Mounts the front lens of a small telescope. 600 a year.
- Datum: the front face of the telescope's saddle, and the optical axis.
- Saddle: tapped M36 × 1, 11 mm deep; behind that the bore narrows to 35 mm.
- Lens: bought achromat, 28 mm across, 7 mm thick at the rim, 25 mm to stay clear. Its rear rim must sit 10 mm behind the datum, so that the focus falls within the eyepiece's travel.
- A threaded ring, M30 × 0.75 and 4 mm thick, holds the lens from the front.
- Room in front: 35 mm long and 48 mm across, as the telescope swings close to its neighbour.
- Students' fingers and side light should be kept off the glass.
- The lens must come out for cleaning.

The lens has to sit deeper than the thread that holds the cell. I therefore end the M36 thread at 9 mm and carry on with a nose that tapers from 34.6 mm to 33 mm at 11.5 mm. It passes into the saddle's 35 mm bore with 0.8 mm round it, and 1 mm at its tip. At its end a lip 1.5 mm thick, open to 25 mm, seats the lens at exactly 10 mm.

The pocket is 28.1 mm, and the ring's M30 thread lies in front of it. Between the two threads the wall is 2.4 mm, or 2.3 mm at the outer thread's relief.

Ahead of the saddle the cell is 43 mm across and 24 mm long, bored to 38 mm. The glass lies 27 mm behind this mouth, away from fingers that grip the cell and shaded from the side. A finger pushed in can still touch it, and would even if the cell filled the 35 mm of room, with the glass 38 mm deep. So a plastic cap must be added, pushed over the 43 mm rim whenever the telescope is not in use; with a 1 mm wall it is 45 mm across. While the cap is off, only the students' care keeps fingers out.

All diameters are turned from 6061-T6 bar. It is painted black, with the threads and the lens's pocket and seat masked, as the lens has only 0.05 mm round it and paint could jam it.

CAD program (FreeCAD, mm):

```python
"""Telescope cell."""

import FreeCAD as App
import Part
from FreeCAD import Vector

SADDLE_BORE = 36
CELL_D, CELL_L, CELL_NOSE, APERTURE = 43, 24, 9, 25
LENS_D = 28
LENS_T = 7
RETAINER_D = 30
CELL_THREAD = 6
TELESCOPE_SEAT = 10
LIP_T, LIP_D = 1.5, 33  # the lens sits deeper than the M36 thread, so that its focus falls within the eyepiece's travel


def half_section(*points):
    """Half section through (diameter, z) points, to revolve about Z."""
    outline = [Vector(d / 2, 0, z) for d, z in points]
    return Part.Face(Part.makePolygon(outline + outline[:1]))


def stud(d, pitch, shoulder, tip):
    """Section points of a threaded end, from the relief at its shoulder to its chamfered tip."""
    way, root = (1 if tip > shoulder else -1), d - 1.4 * pitch
    relief = shoulder + way * max(1.6 * pitch, 1.1)
    return [(root, shoulder), (root, relief), (d, relief), (d, tip - way * 0.7 * pitch), (root, tip)]


seat = TELESCOPE_SEAT

fit, mouth, end, back = LENS_D + 0.1, seat - LENS_T - CELL_THREAD + 1, seat - LENS_T + 1, max(CELL_NOSE, seat + LIP_T)
cell = half_section(
    (CELL_D - 5, -CELL_L), (CELL_D - 1, -CELL_L), (CELL_D, 0.5 - CELL_L), (CELL_D, -0.3), (CELL_D - 0.6, 0),
    *stud(SADDLE_BORE, 1, 0, CELL_NOSE), (LIP_D, back), (APERTURE, back),
    (APERTURE, seat), (fit, seat), (fit, end + 1.5), (RETAINER_D - 0.75, end + 1.5), (RETAINER_D - 0.75, end),
    (RETAINER_D, end), (RETAINER_D, mouth), (CELL_D - 5, mouth),
).revolve(Vector(0, 0, 0), Vector(0, 0, 1), 360)

result = cell
Part.show(result)
```
